If a welding robot's control fails, this pin is the last thing that stops its waist. It stands upright in the iron base, and a steel finger under the turning part runs into it from either side.

Heights are from the top of the base's rib. The pin's socket is 24 mm in diameter and 45 mm deep. The finger's lower edge is at 46 mm, and the turning part's underside at 72 mm. A 36 mm notch in the turning part's rim can be brought over the socket, so that pin and sleeve are changed from above. A polyurethane sleeve for a 24 mm pin, 32 mm outside and 30 mm long, goes over the top to soften slow touches.

At full speed, with the motor cut off, the blow carries 360 J. The socket must survive it; the pin may be scrapped and replaced afterwards. It must not work loose in daily running. Dry, dusty surroundings, 600 a year.

360 J is far more than a pin this size can take by springing, so it has to bend for good. That calls for soft steel: S235, turned from bar and left unhardened. A hard pin would snap, or pass the whole blow to the socket.

The pin stands 68 mm out of the rib, 4 mm below the turning part. The finger meets it between 46 and 68 mm, but once the pin leans away only the finger's lower edge still bears, so the lever is 46 mm. Fully yielding, a 24 mm round takes 24³ / 6 × 360 MPa = 830 N m, a push of about 18 kN. Then 360 / 830 is 0.43 rad: it bends some 25 to 30° and stays in one piece. That should be proved by a test.

With the 45 mm in the socket it is 113 mm long. It is 24.04 mm in diameter, pressed in 0.04 mm tight, and 1.5 mm chamfers lead it into the socket and the sleeve over its top. Blackening keeps rust off.

The model, in build123d:

```python
"""Stop pin, upright. z = 0 is the underside of the base; the top of its rib is at z = 140."""

import math
from build123d import *

LEAD_IN = 0.5
PRESS = 0.02  # the pin's interference in its socket, on the radius
STOP_D = 24
STOP_Z = (95, 140, 208)
UNIT = {"x": Vector(1, 0, 0), "y": Vector(0, 1, 0), "z": Vector(0, 0, 1)}


def plane(axis, at=0):
    """The sketch plane across an axis. Its coordinates are (y, z), (x, z) or (x, y)."""
    return {"x": Plane.YZ.offset(at), "y": Plane.XZ.offset(-at), "z": Plane.XY.offset(at)}[axis]


def point(axis, at, spot=(0, 0)):
    return plane(axis, at).from_local_coords(spot)


def facing(axis, at, way, spot=(0, 0)):
    """The place of a part that stands on a face and points along an axis."""
    return Plane(point(axis, at, spot), plane(axis).x_dir, UNIT[axis] * way).location


def joined(bends):
    """A face through (point,) corners and (start, middle, end) arcs, with lines between."""
    edges = [Edge.make_three_point_arc(*b) for b in bends if len(b) == 3]
    edges += [Edge.make_line(a[-1], b[0]) for a, b in zip(bends, bends[1:] + bends[:1]) if (a[-1] - b[0]).length > 1e-6]
    face = Face(Wire(edges))
    return face if face.normal_at().Z > 0 else -face


def outline(corners):
    """A polygon of (u, v) corners; a third number rounds that corner."""
    bends = []
    for before, here, after in zip(corners[-1:] + corners[:-1], corners, corners[1:] + corners[:1]):
        p, r = Vector(*here[:2]), sum(here[2:])
        a, b = (Vector(*before[:2]) - p).normalized(), (Vector(*after[:2]) - p).normalized()
        half = math.radians(a.get_angle(b)) / 2
        bends.append((p + a * (r / math.tan(half)), p + (a + b).normalized() * (r / math.sin(half) - r), p + b * (r / math.tan(half))) if r else (p,))
    return joined(bends)


def turned(profile, axis="z", centre=(0, 0)):
    """A profile of (radius, place along the axis) revolved."""
    return facing(axis, 0, 1, centre) * Solid.revolve(Plane.XZ * outline(profile), 360, Axis.Z)


def broken(profile, size=LEAD_IN):
    """An anticlockwise profile with its square outside corners chamfered."""
    out = []
    for before, here, after in zip(profile[-1:] + profile[:-1], profile, profile[1:] + profile[:1]):
        a, b = Vector(*before[:2]) - Vector(*here[:2]), Vector(*after[:2]) - Vector(*here[:2])
        square = len(here) == 2 and here[0] > 0 and abs(a.dot(b)) < 1e-9 and a.cross(b).Z < 0 and min(a.length, b.length) > 2 * size
        out += [(here[0] + size * e.X / e.length, here[1] + size * e.Y / e.length) for e in (a, b)] if square else [here]
    return out


STOP_PIN = broken([(0, STOP_Z[0]), ((STOP_D + 2 * PRESS) / 2, STOP_Z[0]), ((STOP_D + 2 * PRESS) / 2, STOP_Z[2]), (0, STOP_Z[2])], 1.5)

with BuildPart() as pin:  # its sleeve takes slow overruns; at full speed and reach the pin bends by 25 to 30 degrees under about 18 kN, takes up 360 J, and is renewed
    add(turned(STOP_PIN))

result = pin.part
```
